Two of these arms, side by side, form a thumb lever that prises a laboratory heating block off its mixer, so 6,000 are needed a year. From the centre of their 3 mm axle, a 3 mm cross pin joins them 6.3 mm forward and 3 mm up, the thumb piece is centred 16 mm forward and 12.45 mm up, is 6 mm high and has from below a socket for each arm, 3.92 mm x 2 mm, that ends 1.3 mm above its centre, and a fixed rest on the mixer lies 4.75 mm down; each arm passes through a housing slot 3.8 mm wide, whose top, 11.45 mm up, stops it at rest, and whose bottom shelf, 6.05 mm down and starting 8.9 mm forward, must stop it after 40°. In that swing the arm has to raise the block by at least 2.5 mm, pressing on the rest with 29 N, and it must survive 50 N at the thumb piece as well as water and ethanol.

The whole outline lies in one plane, so the arm is blanked from 2 mm stainless 304. The 3.1 mm eye is drilled afterwards for accuracy. The press hole for the cross pin is drilled and then reamed to between 2.98 and 2.99 mm, which leaves a 3 mm m6 pin at least 0.012 mm of press; a drill alone can cut wide enough to lose it.

The heel is a 5 mm radius centred 4.6 mm forward of the axle. It starts 0.2 mm above the rest and descends 3.1 mm in 40°, lifting the block by nearly 2.9 mm. Under 29 N the line contact reaches about 315 MPa over the full 2 mm, against first yield near 350 MPa. Plain blanking leaves only about half of the edge smooth and square, which would make it about 445 MPa, so the heel must be shaved after blanking. Wear there still needs a test.

A shoulder meets the slot's top at rest, and a toe lands flat on the shelf at 40°. The thumb piece presses onto a 4 mm wide tang. At the 3 mm neck below it, 50 N x 6.5 mm / 3.0 mm³ gives about 110 MPa.

CAD program (FreeCAD, mm):

```python
"""Lever arm. Flat, about its axle, with forward at -X and up at +Y. The heel, its lowest point, bears on a rest of the mixer and lifts the block's front nearly 2.9 mm."""

import math

import FreeCAD as App
import Part
from FreeCAD import Vector

RIM_WALL = 1.5
NOTCH_Z = 25.5
SLOT_Z = 6.5
SLOT_TOP = NOTCH_Z - RIM_WALL
LUG_Z = 11
GROOVE = 3.1
PADDLE_Y = -61
PADDLE_Z = 25
PADDLE_H = 6
AXLE_Y = -45
AXLE_Z = LUG_Z + GROOVE / 2
ARM_T, HUB_R, EYE_D, SWING = 2, 4, 3.1, 40
HEEL_Y, HEEL_Z, HEEL_R = -7.8, -4.55, 5  # from the axle
TANG_W = 4
TANG_TOP = 1.3
CROSS_Y = -6.3
CROSS_Z = 3
CROSS_BORE = 2.98


def rounded(corners):
    """A face through corners (x, y, radius)."""
    points = [Vector(x, y, 0) for x, y, radius in corners]
    arcs = []
    for i, (x, y, radius) in enumerate(corners):
        corner = points[i]
        back = (points[i - 1] - corner).normalize()
        ahead = (points[(i + 1) % len(points)] - corner).normalize()
        inward = (back + ahead).normalize()
        half = back.getAngle(ahead) / 2
        reach = radius / math.tan(half)
        middle = corner + inward * (radius / math.sin(half) - radius)
        arcs.append((corner + back * reach, middle, corner + ahead * reach))
    edges = []
    for i, (start, middle, end) in enumerate(arcs):
        edges.append(Part.Arc(start, middle, end).toShape())
        edges.append(Part.LineSegment(end, arcs[(i + 1) % len(arcs)][0]).toShape())
    return Part.Face(Part.Wire(edges))


def arm_plan():
    """An arm of the lever (y, z from the axle): hub, shoulder under the slot's top, tang for the paddle, toe and heel."""
    shoulder, y, z = SLOT_TOP - AXLE_Z, PADDLE_Y - AXLE_Y, PADDLE_Z - AXLE_Z
    rear, front, neck = y + TANG_W / 2, y - TANG_W / 2, z - PADDLE_H / 2 - 0.5
    hub = [(HUB_R, HEEL_Z, HUB_R - 0.1), (HUB_R, HUB_R, HUB_R - 0.1), (-1, HUB_R, 3)]
    stop = [(-7.6, 8, 1.5), (-7.6, shoulder, 1), (-11, shoulder, 1), (-11, neck, 1)]
    tang = [(rear, neck, 1), (rear, z + TANG_TOP, 0.5), (front, z + TANG_TOP, 0.5), (front, 7.6, 2.5), (-11.8, 5, 1)]
    swing = App.Rotation(Vector(0, 0, 1), -SWING)
    toe = [swing.multVec(Vector(y, SLOT_Z - AXLE_Z, 0)) for y in (-10.6, -8.3)]
    toe = [(p.x, p.y, 0.8) for p in toe]
    return hub + stop + tang + toe + [(HEEL_Y, HEEL_Z, HEEL_R)]


arm = rounded(arm_plan()).extrude(Vector(0, 0, ARM_T))
eye = Part.makeCylinder(EYE_D / 2, ARM_T + 2, Vector(0, 0, -1))
cross = Part.makeCylinder(CROSS_BORE / 2, ARM_T + 2, Vector(CROSS_Y, CROSS_Z, -1))

result = arm.cut(eye).cut(cross)
Part.show(result)
```
